- Connects a swinging arm on a rotor head to a ball on the swashplate below, and so drives the swashplate round.
- Datum: a steel knee pin, 1 mm across, held in a fork with a slot 1.5 mm wide. The link must swing freely on it.
- Ball: 2.6 mm across, its centre 6.3 mm below the pin. Its stud points outward from the shaft, square to the pin.
- The ball joint is pushed together by hand from outside and must come apart for repairs. It must let the swashplate tilt 13° while the link itself leans by up to 13°, its foot towards the shaft; the two add up, so the stud leans by up to 26° in the eye.
- Force: under 1 N, mostly along the pin.
- Runs dry at up to 5,020 rpm.
- Quantity: 40,000 a year.

Both ends are dry bearings and one must snap, so acetal is the natural choice: it slides on steel and springs back.

The lower end is an eye 4.2 mm across and 1.2 mm thick, with a spherical seat of 2.61 mm. On the side where the ball enters, the lip is 2.50 mm wide. The eye therefore stretches by about 4% as it snaps on, which acetal stands repeatedly. The far side narrows to 2.32 mm, so the ball cannot be pushed right through. An eye this thin leaves the ball's stud room to lean.

The upper end is a knuckle 2.4 mm across and 1.3 mm thick, with 0.2 mm of side room in the fork. Its 1.06 mm hole turns on the pin. A plain strap of 1.2 x 1.3 mm joins the two ends.

The mould draws along the eye, which strips off the core's ball; a slide forms the pin hole.

The part in FreeCAD (millimetres):

```python
"""Follower link. Origin on the knee pin, which runs along y; the eye's axis is x."""

from math import sqrt
import FreeCAD as App
import Part
from FreeCAD import Vector

BALL_D = 2.6
BALL_PLAY = 0.01
EYE_D = 4.2
EYE_T = 1.2
EYE_LIP = 0.38  # from the ball's centre to the lip that it snaps past, which stretches by under 5 per cent
FOLLOWER_LINK = 6.3
KNUCKLE_D = 2.4
KNUCKLE_T = 1.3
PIN_D = 1
PIVOT_PLAY = 0.06


def ball_eye(centre, axis):
    """An eye that snaps over a link ball, which comes in along the axis."""
    r = (BALL_D + BALL_PLAY) / 2
    lip, mouth = sqrt(r**2 - EYE_LIP**2), EYE_T / 2 - EYE_LIP
    base = centre - axis * (EYE_T / 2)
    eye = Part.makeCylinder(EYE_D / 2, EYE_T, base, axis)
    eye = eye.cut(Part.makeSphere(r, centre, axis))
    return eye.cut(Part.makeCone(lip + mouth, lip - 0.1, mouth + 0.1, base, axis))


eye = ball_eye(Vector(0, 0, -FOLLOWER_LINK), Vector(1, 0, 0))
knuckle = Part.makeCylinder(KNUCKLE_D / 2, KNUCKLE_T, Vector(0, -KNUCKLE_T / 2, 0), Vector(0, 1, 0))
length = FOLLOWER_LINK - 1.7
bar = Part.makeBox(EYE_T, KNUCKLE_T, length, Vector(-EYE_T / 2, -KNUCKLE_T / 2, -length))
pin_hole = Part.makeCylinder((PIN_D + PIVOT_PLAY) / 2, 2 * KNUCKLE_T, Vector(0, -KNUCKLE_T, 0), Vector(0, 1, 0))

link = eye.multiFuse([knuckle, bar]).removeSplitter()
link = link.cut(pin_hole).removeSplitter()

result = link
Part.show(result)
```
